Under a quadcopter's hub, this piece holds the battery and carries a 0.25 kg payload. Measured from the middle of its underside, the hub's flat face is at z = 32, an octagon 86 mm across flats, its corners cut by 17 mm along each side (48.8 mm from the centre to a corner face), with a 3 mm bevel and M3 inserts at (±36, ±11). Four screw heads, 7 mm wide, hang 3 mm below that face at (±24, ±24). Four arm sockets, 21 mm wide, leave through the corners with their axes at z = 42.

The battery, 75 x 34 x 26.5 mm, slides in from the rear and is held by a 16 x 1 mm strap. Two plugs enter at each corner, the larger 10.2 x 5.2 mm in section, and their wires must stay off the battery. The payload uses four M3 screws on a 45 mm square, at most 4.5 mm deep. A driver must reach M3 button heads at (±36, 0) from below. A hard landing puts 60 N on the floor. We build 50 a year, for dry outdoor use.

Battery, wires and payload screws share one small octagon, so the inside is divided. A bay 37 mm wide, with 2 mm walls, gives the pack 1.5 mm a side and keeps the wires outside it. The strap runs round those walls and comes out beside the doorway.

The piece is printed in PETG, floor down; the belly's 3 mm bevel rises at 45 degrees and needs no support. Outer walls are 2.4 mm and the floor 2 mm.

Each corner has a cradle for the arm socket and three slots, 5.5 x 13 mm, that pass the larger plug edgewise. Hollow posts bring the four screws up from below to 5 mm under the hub, so 10 mm screws reach the inserts. The payload's inserts sit in blind bosses 6 mm high, on which the strap rests. Two 6.4 mm holes admit the driver, and a notch in the doorstep, 16 mm wide and 14 mm long, lets a thumb draw the pack out from behind. A closed slot between the payload's screws, from y = 9 to 35, would be over half covered by a payload plate that lies flat on the underside and reaches its rear screws at y = 22.5, and the payload could block an opening in the plate. The notch therefore starts at y = 27 and is open to the rear. A plate up to 54 mm square, which ends 4.5 mm beyond its screws, leaves it clear; one that reaches farther back needs the same notch.

The part in FreeCAD (millimetres):

```python
"""Lower box. Origin in the middle of its underside."""

import math
import FreeCAD as App
import Part
from FreeCAD import Vector

ARMS = {"front right": -45, "rear right": 45, "rear left": 135, "front left": 225}
ARM_Z = 122
SOCKET_D = 21
FLATS, CORNER = 86, 17
CORNER_R = (FLATS - CORNER) / math.sqrt(2)  # centre to a corner face
EDGE_R = 2
FIT = 0.2  # play between printed pieces, a side
M3_CLEAR = 3.4
HEAD_ROOM = 6.4
CSK_D = 6.8  # ISO 10642 M3
INSERT_D = 4
INSERT_BOSS_D = 8
BOX_Z, BOX_H, BOX_WALL, BOX_FLOOR, RIM_LAND = 80, 34.2, 2.4, 2, 0.8
BELLY, COVE = 3, 1.6  # the bevelled underside that deepens the battery's bay, and the cove inside it
SLOT_W, SLOT_H, SLOT_R, SLOT_PITCH, SLOT_Z = 5.5, 13, 1.2, 8, 98  # an XT30 or PH plug passes
BOX_SCREW_X, BOX_SCREW_Y, POST_D, POST_GRIP = 36, 11, 10, 5
BAY_W, BAY_WALL, BAY_FRONT = 37, 2, -31  # 30 high under the hub
THUMB_Y, THUMB_L, THUMB_W = 40, 26, 16  # from y = 27, behind the payload's plate, out through the doorstep
PAYLOAD_HOLES, PAYLOAD_BOSS_H = 45, 6  # four M3 on the 45 square of hobby boards and camera plates
HUB_H = 20
CANOPY_SCREW_X = 36
PACK_H = 26.5
STRAP_W = 16
STRAP_T = 1
STRAP_PLAY = 0.8


def four(x, y):
    return [(x, -y), (x, y), (-x, y), (-x, -y)]


def rounded(points, radius):
    """A closed wire through the points, its corners rounded."""
    arcs = []
    for i, corner in enumerate(points):
        back = (points[i - 1] - corner).normalize()
        ahead = (points(i + 1) if callable(points) else points[(i + 1) % len(points)]) - corner
        ahead.normalize()
        half_turn = (math.pi - back.getAngle(ahead)) / 2
        setback = radius * math.tan(half_turn)
        middle = corner + (back + ahead).normalize() * (radius / math.cos(half_turn) - radius)
        arcs.append((corner + back * setback, middle, corner + ahead * setback))
    edges = []
    for i, arc in enumerate(arcs):
        edges.append(Part.Arc(*arc).toShape())
        edges.append(Part.LineSegment(arc[2], arcs[(i + 1) % len(arcs)][0]).toShape())
    return Part.Wire(edges)


def outline(inset=0.0, z=0.0):
    """The body's octagon, drawn in by inset."""
    half, face = FLATS / 2 - inset, FLATS / 2 - CORNER - inset * math.tan(math.pi / 8)
    points = [(half, -face), (half, face), (face, half), (-face, half), (-half, face), (-half, -face), (-face, -half), (face, -half)]
    return rounded([Vector(x, y, z) for x, y in points], max(EDGE_R - inset, 1))


def bevelled(low, low_inset, high, high_inset):
    """The octagon's frustum between two heights."""
    return Part.makeLoft([outline(low_inset, low), outline(high_inset, high)], True, True)


def socket_section(grow=0.0):
    """A hub socket seen along its arm: round, with flanks at 45 degrees below so that it prints clean"""
    radius, depth = SOCKET_D / 2 + grow, HUB_H / 2 + grow
    touch, crown = radius / math.sqrt(2), math.sqrt(radius**2 - depth**2)
    left, right = Vector(0, -touch, -touch), Vector(0, touch, -touch)
    top_left, top_right = Vector(0, -crown, depth), Vector(0, crown, depth)
    edges = Part.makePolygon([left, Vector(0, depth - 2 * touch, -depth), Vector(0, 2 * touch - depth, -depth), right]).Edges
    edges.append(Part.Arc(right, Vector(0, radius, 0), top_right).toShape())
    edges.append(Part.LineSegment(top_right, top_left).toShape())
    edges.append(Part.Arc(top_left, Vector(0, -radius, 0), left).toShape())
    return Part.Face(Part.Wire(edges))


post_h = ARM_Z - HUB_H / 2 - BOX_Z

box = Part.Face(outline(0, BELLY)).extrude(Vector(0, 0, BOX_H - BELLY))
box = box.fuse(bevelled(0, BELLY, BELLY, 0)).removeSplitter()
box = box.cut(bevelled(BOX_FLOOR, BOX_WALL + COVE, BOX_FLOOR + COVE, BOX_WALL))
box = box.cut(Part.Face(outline(BOX_WALL, BOX_FLOOR + COVE)).extrude(Vector(0, 0, BOX_H)))
box = box.cut(bevelled(BOX_H - BOX_WALL + RIM_LAND - FIT, BOX_WALL + FIT, BOX_H, RIM_LAND - FIT))  # takes the hub's bevel

# a cradle and three wire slots in each corner
sections = [socket_section(FIT).translated(Vector(CORNER_R, 0, ARM_Z - BOX_Z))]
for y in (-SLOT_PITCH, 0, SLOT_PITCH):
    slot = [Vector(CORNER_R, y + dy, SLOT_Z - BOX_Z + dz) for dy, dz in four(SLOT_W / 2, SLOT_H / 2)]
    sections.append(Part.Face(rounded(slot, SLOT_R)))
for angle in ARMS.values():
    for section in sections:
        opening = section.extrude(Vector(-2 * BOX_WALL, 0, 0))
        box = box.cut(opening.rotated(Vector(0, 0, 0), Vector(0, 0, 1), angle))

# the bay's walls guide and stop the battery and keep the wires from it
side, front, rear = BAY_W / 2 + BAY_WALL, BAY_FRONT - BAY_WALL, FLATS / 2 - BOX_WALL / 2
walls = rounded([Vector(x, y, BOX_FLOOR) for x, y in ((side, front), (side, rear), (-side, rear), (-side, front))], 1)
box = box.fuse(Part.Face(walls).extrude(Vector(0, 0, PACK_H))).removeSplitter()

# the bay, and its flared doorway at the rear
half, jamb = BAY_W / 2, FLATS / 2 - 1
bay = [(half, BAY_FRONT), (half, jamb), (half + 1, jamb + 2), (-half - 1, jamb + 2), (-half, jamb), (-half, BAY_FRONT), (half, BAY_FRONT)]
bay = Part.makePolygon([Vector(x, y, BOX_FLOOR) for x, y in bay])
box = box.cut(Part.Face(bay).extrude(Vector(0, 0, BOX_H)))

# the doorstep's feather edge is cut back
box = box.cut(Part.makeBox(BAY_W, 2 * (BELLY - 1), BOX_FLOOR, Vector(-BAY_W / 2, FLATS / 2 - (BELLY - 1), 0)))

# the strap's ends come out beside the doorway
strap_t, strap_w = STRAP_T + STRAP_PLAY, STRAP_W + STRAP_PLAY
for side in (-1, 1):
    x = side * (BAY_W + 2 * BAY_WALL + strap_t) / 2
    corner = Vector(x - strap_t / 2, FLATS / 2 - 1.5 * BOX_WALL, PAYLOAD_BOSS_H + STRAP_W / 2 - strap_w / 2)
    box = box.cut(Part.makeBox(strap_t, 3 * BOX_WALL, strap_w, corner))

# hollow posts, tied to the wall, by which the box is screwed up to the hub from outside
posts = [Part.makeCylinder(POST_D / 2, post_h - BOX_FLOOR, Vector(x, y, BOX_FLOOR)) for x, y in four(BOX_SCREW_X, BOX_SCREW_Y)]
for x, y in four(FLATS / 2 - BOX_WALL, BOX_SCREW_Y):
    posts.append(Part.makeBox(BOX_WALL, POST_D / 2, post_h - BOX_FLOOR, Vector(x - BOX_WALL / 2, y - POST_D / 4, BOX_FLOOR)))
box = box.multiFuse(posts).removeSplitter()
for x, y in four(BOX_SCREW_X, BOX_SCREW_Y):
    seat = Vector(x, y, post_h - POST_GRIP)
    box = box.cut(Part.makeCylinder(CSK_D / 2, post_h - POST_GRIP, Vector(x, y, 0)))
    box = box.cut(Part.makeCylinder(M3_CLEAR / 2, POST_GRIP, seat))
    box = box.cut(Part.makeCone(CSK_D / 2, M3_CLEAR / 2, (CSK_D - M3_CLEAR) / 2, seat))

# blind bosses for the payload's inserts; the strap lies on them
payload = [Vector(x, y, 0) for x, y in four(PAYLOAD_HOLES / 2, PAYLOAD_HOLES / 2)]
box = box.multiFuse([Part.makeCylinder(INSERT_BOSS_D / 2 - FIT, PAYLOAD_BOSS_H, p) for p in payload]).removeSplitter()
for p in payload:
    box = box.cut(Part.makeCylinder(INSERT_D / 2, PAYLOAD_BOSS_H - 1, p))

# ways for the canopy's screws, and a notch in the doorstep where a thumb draws the battery out
for x in (-CANOPY_SCREW_X, CANOPY_SCREW_X):
    box = box.cut(Part.makeCylinder(HEAD_ROOM / 2, BOX_FLOOR + COVE, Vector(x, 0, 0)))
thumb_y = THUMB_Y - (THUMB_L - THUMB_W) / 2
thumb = Part.makeCylinder(THUMB_W / 2, BOX_FLOOR + COVE, Vector(0, thumb_y, 0))
thumb = thumb.fuse(Part.makeBox(THUMB_W, THUMB_L - THUMB_W, BOX_FLOOR + COVE, Vector(-THUMB_W / 2, thumb_y, 0)))
box = box.cut(thumb.removeSplitter())

result = box.removeSplitter()
Part.show(result)
```
